- Base plate of a gripper finger; the same piece must serve left and right.
- Datum: the finger's pivot, x forward, y away from the other finger.
- It is screwed flat on its gear by four 2-56 screws on a 16.7 mm circle. A 7 mm screw head at the pivot must stay reachable.
- The other finger's gear, 27.0 mm across, turns 25.4 mm away at y = −25.4. Its face is level with this plate's underside.
- The finger swings from 2° past shut to 90° open.
- M3 screws at (24.8, 1.8) and (50, −4.7) hold posts for a foam pad. The pad ends at x = 59.5 and its gripping face is at y = −12.7.
- Foam touches first; if it is squeezed back, the plate's edge should still hold.
- A stalled drive puts 23 N on the tip.
- 1,000 a year.

A flat plate with plain through holes can be turned over for the other hand, so one laser-cut profile does both. It is 1.5 mm 5052-H32, tumbled and anodised.

The hub needs care. Its outer side reaches 12.2 mm from the pivot, but the neighbouring gear's tips come within 25.4 − 13.5 = 11.9 mm of this pivot, flush with the plate's underside, where an overlap would rub. On the inner and rear sides, which pass that gear as the finger opens, the hub is cut back to 11.5 mm. That leaves 0.4 mm.

The blade runs to x = 60 and covers the pad's end. Its edge at the tip lies at y = −9.4, 3.3 mm behind the foam. Teeth 1.5 mm high line the tip and the hollow behind it, as the second grip.

At the hollow the blade is about 13 mm wide. The 23 N tip load bends it there with 23 × 29.5 = 680 N mm, some 16 MPa. An 8 mm opening gives access to the pivot screw.

The part in CadQuery (millimetres):

```python
"""Lower finger."""

import math
import cadquery as cq

INCH = 25.4
UNC2_CLEAR = 2.4
M3_CLEAR = 3.4
PATTERN_R = 16.7 / 2
PATTERN_BORE = 8
BOSS_PITCH = INCH  # from this finger's pivot to the other's
SHEET = 1.5  # the plate's thickness
GEAR_TEETH = 32
MODULE = 0.8
GEAR_SHIFT = (BOSS_PITCH / MODULE - GEAR_TEETH) / 2  # so that the two fingers' gears mesh at BOSS_PITCH
GEAR_D = MODULE * (GEAR_TEETH + 2 + 2 * GEAR_SHIFT)
FINGER_L, FINGER_HUB_R, FINGER_BELLY, FINGER_TIP = 60, 12.2, (40, 5.8), -5
FINGER_HUB_PLAY = 0.4  # from a lower plate's hub to the tooth tips of the other finger's gear
FINGER_HUB_IN = BOSS_PITCH - GEAR_D / 2 - FINGER_HUB_PLAY  # on the side that turns past those teeth
FINGER_EDGE = -9.4
BITE_AT, BITE_R, BITE_FROM, BITE_TO, BITE_TEETH, TOOTH_H = (30.5, -40), 34.5, 62.5, 113, 12, 1.5
TIP_TEETH, TIP_PITCH, TIP_LAND = 2, 2.7, 3
FINGER_POSTS = [(24.8, 1.8), (50, -4.7)]


def polar(r, angle, about=(0, 0)):
    return about[0] + r * math.cos(math.radians(angle)), about[1] + r * math.sin(math.radians(angle))


def finger_outline(inner):
    """The hub, the curved back and the tip, closed along the given inner edge."""
    return (
        cq.Workplane("XY")
        .moveTo(0, -FINGER_HUB_IN)
        .threePointArc((-FINGER_HUB_IN, 0), (0, FINGER_HUB_R))
        .threePointArc(FINGER_BELLY, (FINGER_L, FINGER_TIP))
        .polyline(inner, includeCurrent=True)
        .close()
    )


def serrated_edge():
    tip = [(FINGER_L - TIP_LAND - k * TIP_PITCH / 2, FINGER_EDGE + TOOTH_H * (k % 2)) for k in range(2 * TIP_TEETH + 1)]
    bite = [polar(BITE_R + TOOTH_H * (k % 2), BITE_FROM + (BITE_TO - BITE_FROM) * k / (2 * BITE_TEETH), BITE_AT) for k in range(2 * BITE_TEETH + 1)]
    return [(FINGER_L, FINGER_EDGE), *tip, *bite]


result = (
    finger_outline(serrated_edge())
    .extrude(SHEET / 2, both=True)
    .edges("|Z and >X")
    .fillet(1)
    .faces(">Z")
    .workplane(origin=(0, 0, 0))
    .hole(PATTERN_BORE)
    .polarArray(PATTERN_R, 0, 360, 4)
    .hole(UNC2_CLEAR)
    .pushPoints(FINGER_POSTS)
    .hole(M3_CLEAR)
)
```
